Please design the cross-wall that keeps a hollow steel pedestal square a third of the way up. Its underside sits 226 mm above the foot. The side walls' inner faces are 264 mm apart. Measured from the back wall's inner face, the front wall is 143.4 mm away at that level and leans towards the back by 15° as it rises.

Six cables climb through this level, three on each side, about 20 to 85 mm from the middle and 55 mm off the back wall. Above it they gather into two flat bundles, centred 85 mm either side of the middle and 17 to 65 mm off the back wall. Two earth leads also end here, each on an M6 ring terminal, directly in front of a bundle and within reach from the front. The walls are 6 to 10 mm steel, and the inside is painted. One per pedestal, 200 a year.

A frame does both jobs: its rim ties the side and back walls together and its middle lets the cables through. I cut it by laser from 6 mm S355, which welds well to them.

It is 264 mm wide, to meet both side walls, and 140.8 mm deep. The front wall leans in, so the rib's top edge decides the depth: 6 mm higher up there is 141.8 mm, which leaves 1 mm of clearance.

One 216 x 81 mm window with 15 mm corners passes all six cables. It begins 14 mm from the back wall, so the cables clear the rim, and leaves 24 mm at each side.

The front strip is kept wider, about 46 mm, to carry the earth points. Two M6 threads stand 85 mm either side of the middle, in line with the bundles and 16 mm in front of the window, so each lead turns straight up into its bundle. Paint under a terminal would insulate the earth, so both threads and a 16 mm circle round each on the top face are masked before the pedestal is painted.

The part in FreeCAD (millimetres):

```python
"""Pedestal rib.

The origin lies midway between the side walls, 85 in front of the back wall's inner face, on the rib's underside;
y runs towards the back wall. Only slope_y counts its height z from the foot."""

import FreeCAD as App
import Part
from FreeCAD import Vector
from math import radians, tan


def grid(xs, ys):
    return [(x, y) for x in xs for y in ys]


def both(half, middle=0):
    return (middle - half, middle + half)


WINDOW_R = 15
BACK_Y = 85
CHEEK_X = 132
SLOPE = 15
SLOPE_Y = -119
RIB_WINDOW = (both(108), (-10, 71), WINDOW_R)
BULKHEAD_RIB_Z = 226
INNER_RIB_T = 6
RIB_EARTH_Y = -26
RISER_X = 85


def span(xs, ys, r=0):
    """A plate from side to side, with corners of radius r."""
    plate = Part.makeBox(xs[1] - xs[0], ys[1] - ys[0], INNER_RIB_T, Vector(xs[0], ys[0], 0))
    if r:
        corners = [e for e in plate.Edges if e.BoundBox.ZLength > INNER_RIB_T / 2]
        plate = plate.makeFillet(r, corners)
    return plate


def through(points, d):
    return [Part.makeCylinder(d / 2, INNER_RIB_T, Vector(x, y, 0)) for x, y in points]


def slope_y(z):
    return SLOPE_Y + z * tan(radians(SLOPE))


def make_pedestal_rib():
    part = span(both(CHEEK_X), (slope_y(BULKHEAD_RIB_Z + INNER_RIB_T) + 1, BACK_Y))
    part = part.cut(span(*RIB_WINDOW))
    # Earth points: mask the threads and a 16 mm circle round each on the top face before painting
    for hole in through(grid(both(RISER_X), [RIB_EARTH_Y]), 6):
        part = part.cut(hole)
    return part


result = make_pedestal_rib()
Part.show(result)
```
